- Job: insulate the right side of a vacuum oven's chamber from the bay that holds its controls. It must come off for access to the heater and its sensors.
- Datum: x out from the chamber's right wall, y back from the front panel's face, h up from the chamber's middle.
- It bears on the edges of the top, floor and back insulation at x = 15. These reach h = ±134.5 and y = 331. Two removable bands press on it.
- Heater studs end at x = 15.
- Two cut-outs stand at h = 62, y = 230 and 270. Their bodies are 15 mm across and end at x = 16, their terminals at x = 25; the wires leave outward.
- A capillary 1.5 mm thick crosses the front edge at h = 60, y = 10.
- Screw heads on the front panel reach y = 3.7; valve bodies begin at x = 41.5 and reach up to h = -96.
- The heater reaches about 190 °C.
- Yearly number: 500.

The heater, cut-outs and capillary all lie behind this slab, yet it has to lift off once the bands are undone and the cut-outs' wires unplugged. So it is one flat piece of ceramic fibre board, sawn, drilled and recessed at one corner, with nothing hooked into it.

- At 269 x 324.5 mm it covers the edges of the top, floor and back slabs and rests on them. That leaves the heater its space, and the studs just reach the slab's face, so no pockets are needed.
- The thickness is 25 mm. It ends at x = 40, 1.5 mm short of where the valve bodies begin; the recess beside them makes that 6.5 mm.
- The front edge is at y = 6.5, which clears the screw heads by 2.8 mm.
- Two 25 mm holes leave 5 mm round the cut-outs' bodies for terminals and wires. The board between the holes is 15 mm wide.
- A half-round notch of 6 mm radius in the front edge lets the capillary through. A closed hole would tie the slab to the thermostat.
- The slab can't be drawn straight off: the cut-outs' terminals stand 10 mm into it, and the valve bodies let it move out only 6.5 mm, even with the recess. So it leans out. With its lower edge in place and its top drawn out 16 mm, it is 11.7 mm out at the cut-outs, past the terminals. Still leaning, it goes back 20 mm, off the capillary, and lifts out along its slope; straight up, it would meet the terminals.
- A recess in the outer face, at the lower front corner, makes room for this. At the valve bodies' nearest corner, h = -105.5, the slab leans out 1.7 mm, and a plain face would foul by 0.2 mm. The recess is 5 mm deep and leaves 4.8 mm. It is 45 mm high and 30 mm long, to pass the bodies' top and their ends at y = 27.5. The board is still 20 mm thick there.

The part in CadQuery (millimetres):

```python
"""Bulb side insulation. Here x points down (h = -x), y is the brief's, and z = 0 is the inner face, at the brief's x = 15."""

import cadquery as cq

T = 1.5
PLATE_T = 4
ROOM, ROOM_DEPTH = 203, 305
WALL = 5
FLANGE_Y = -4
BACK_Y = FLANGE_Y + ROOM_DEPTH + WALL
SHELL = ROOM + 2 * WALL
SPREADER_T = 3
BULB_Z = 60
LIMIT_AT = (-62, 270)
LINK_AT = (-62, 230)
CUTOUT_HOLE = 25
SLAB = 25
SIDE_SLAB_Y = T + PLATE_T + 1
SLAB_END = BACK_Y + SLAB
SLAB_H = SHELL + 2 * SPREADER_T
JACKET_H = SLAB_H + 2 * SLAB
SLOT_W = 12
RECESS_H, RECESS_L, RECESS_DEPTH = 45, 30, 5  # at the valve bodies
BULB_SIDE_HOLES = {CUTOUT_HOLE: [LIMIT_AT, LINK_AT], SLOT_W: [(-BULB_Z, SIDE_SLAB_Y)]}

slab = (
    cq.Workplane("XY")
    .box(JACKET_H, SLAB_END - SIDE_SLAB_Y, SLAB, centered=(True, False, False))
    .translate((0, SIDE_SLAB_Y, 0))
)
for d, places in BULB_SIDE_HOLES.items():
    slab = slab.cut(cq.Workplane("XY").pushPoints(places).circle(d / 2).extrude(SLAB))

# Lets the slab lean out past the cut-outs' terminals without striking the valves.
recess = (
    cq.Workplane("XY")
    .box(RECESS_H, RECESS_L, RECESS_DEPTH, centered=(False, False, False))
    .translate((JACKET_H / 2 - RECESS_H, SIDE_SLAB_Y, SLAB - RECESS_DEPTH))
)
slab = slab.cut(recess)

result = slab
```
